- Protects the contacts of an underwater plug in transport and storage. Pushed on and pulled off by hand, below 50 N, many times.
- Datum: front face of the plug's collar, which is 24.5 across; z toward the contacts.
- Coupling nut to hold on to: fluted grip 22 across from z = 2.8 to 11.5; behind the grip it is about 21 across. The nut has end play: it slides 0.2 either way along z from these places.
- Inside the nut, two contacts reach z = 11.6 and a peg reaches 13.2. Nothing may press on them.
- Must survive drops and cold stores.
- One with each plug, 20,000 a year.

The step behind the nut's grip is a ready-made catch. A bead of 21.7 inside the cap's mouth stretches over the 22 mm grip, 0.15 a side, and closes behind it. The bead is ramped both ways, so a pull releases it. I expect about 35 N, still to be tested.

Low-density polyethylene is soft enough to stretch each time and doesn't crack in the cold. It also lets the bead strip off a plain mould core, so no collapsing core is needed. The wall is about 1.1 thick around the grip.

The nut's front face stops the cap on an inner ledge. The room beyond goes to z = 15.5 and the outer end is at z = 17, so the end wall is 1.5 thick. Taken as a plate held at its edge, 9.7 in radius and with a modulus of 200 MPa, it bows in by about 1.3 under a hand's 50 N in the middle, and by 0.6 over the peg, 4.4 off centre. A room to z = 13.5 would clear the peg by 0.3, but by only 0.1 once a push has slid the nut back, and the end would press on the peg. The deeper room leaves 2.1 over the peg with the nut slid back, and 1.5 when the wall bows as well.

A brim, 27 across and 2 thick, gives fingers an edge to pull. The mould parts under it.

The part in CadQuery (millimetres):

```python
"""Plug cap.

z = 0 is the cap's mouth, 0.6 in front of the collar's face, and z runs toward the closed end.
PLUG_L, PLUG_END and the sizes ending in _Z count from the plug's cable end, where the collar's face is at 52.
"""

from math import radians, tan
import cadquery as cq

FINE_DRAFT = 0.6  # degrees, the cap's bore and outside
PLUG_COLLAR_Z = 50
PLUG_COLLAR_T = 2
PLUG_CAP_D = 24.5
PLUG_CAP_GAP, PLUG_L, PLUG_BRIM_D, PLUG_BRIM_T = 0.6, 69, 27, 2
CAP_SEAM_W, CAP_SEAM_H, CAP_SEAM_ANGLE = 0.4, 0.12, 30
PLUG_NUT_D = 22
PLUG_END = 63.5
CATCH_Z, CAP_BEAD, CAP_ROOM_Z = 54.8, 0.15, 67.5  # the cap snaps behind the nut's grip, and pulls off with about 35 N
PLUG_FACE = PLUG_COLLAR_Z + PLUG_COLLAR_T
PLUG_MOUTH = PLUG_FACE + PLUG_CAP_GAP


def rise(run, angle):
    return run * tan(radians(angle))


r, brim, top, seat, floor = PLUG_CAP_D / 2, PLUG_BRIM_D / 2, PLUG_L - PLUG_MOUTH, PLUG_END - PLUG_MOUTH, CAP_ROOM_Z - PLUG_MOUTH
bore, bead, catch, ledge = PLUG_NUT_D / 2 + 0.1, PLUG_NUT_D / 2 - CAP_BEAD, CATCH_Z - PLUG_MOUTH, PLUG_NUT_D / 2 - 1
under = top - PLUG_BRIM_T
mouth = r - rise(under, FINE_DRAFT)
cap = (
    cq.Workplane("XZ")
    .polyline([(0, floor), (ledge - 0.3, floor), (ledge, seat), (bore - rise(seat - catch, FINE_DRAFT), seat), (bore, catch + 0.3), (bead, catch - 0.5), (bead, catch - 0.8), (bore + 0.05, 0),
               (mouth, 0), (r, under), (brim, under), (brim, top), (0, top)])
    .close()
    .revolve(360, (0, 0), (0, 1))
    .faces(">Z")
    .edges("%CIRCLE")
    .fillet(0.5)
)
seam = (
    cq.Workplane("XZ")
    .polyline([(mouth - 0.3, 0), (mouth + CAP_SEAM_H, 0), (r + CAP_SEAM_H, under), (r - 0.3, under)])
    .close()
    .extrude(CAP_SEAM_W / 2, both=True)
)
for turn in (CAP_SEAM_ANGLE, CAP_SEAM_ANGLE + 180):  # the seam down each side
    cap = cap.union(seam.rotate((0, 0, 0), (0, 0, 1), turn))

result = cap
```
